- A drone's body has two level plates, each 2 mm thick and 40 mm apart. This part joins them above each landing leg, so that both carry the leg.
- Datum: the leg's centre on the plates, which is at (109, 71) from the body's centre.
- Under the lower plate sits the leg's socket, with four M4 threads at (±10, ±9). Screws reach it from above, through 4.5 mm holes in both plates.
- Load: in a heavy landing the foot pushes up with 135 N, 207 mm outside the leg's centre on the plates. That is 28 N m.
- Room: the upper plate is open within 104 mm of the body's centre; stay outside that.
- Inside a closed body, mostly dry. Every gram flies.
- 800 a year, four per drone.

One 2 mm plate would bend under 28 N m. With both plates held 40 mm apart, their mid-planes are 42 mm apart and the moment becomes a push and a pull of 28 / 0.042 = 670 N in their own planes, where sheet is stiff.

The part must therefore be a solid spacer with flat, parallel ends, which the four long screws clamp hard. I mill it from 6061-T6: 28 x 26 mm in plan and 40 mm high, with 4 mm corners. Its inner corner stays about 113 mm from the body's centre, outside the upper plate's opening.

Four 4.5 mm holes pass the M4 screws, with 1.75 mm of wall to the outside. An 18 mm bore through the middle saves about 27 g per block and leaves 2.2 mm beside each screw hole. Some 43 g remain. Four separate tubes would weigh less, but they are loose pieces to line up while the upper plate goes on.

The part in FreeCAD (millimetres):

```python
"""Leg block."""

import FreeCAD as App
import Part
from FreeCAD import Vector

M4_CLEAR = 4.5
ROOT_FLAT = 20
BLOCK, BLOCK_BORE = (28, 26, 4), 18  # a block over each leg ties it to both plates
SOCKET_SCREWS = [(x, y) for x in (10, -10) for y in (9, -9)]

length, width, radius = BLOCK
height = 2 * ROOT_FLAT

spacer = Part.makeBox(length, width, height, Vector(-length / 2, -width / 2, 0))
corners = [e for e in spacer.Edges if e.BoundBox.ZLength > height / 2]
spacer = spacer.makeFillet(radius, corners)

holes = [Part.makeCylinder(BLOCK_BORE / 2, height)]
holes += [Part.makeCylinder(M4_CLEAR / 2, height, Vector(x, y, 0)) for x, y in SOCKET_SCREWS]
spacer = spacer.cut(holes)

result = spacer
Part.show(result)
```
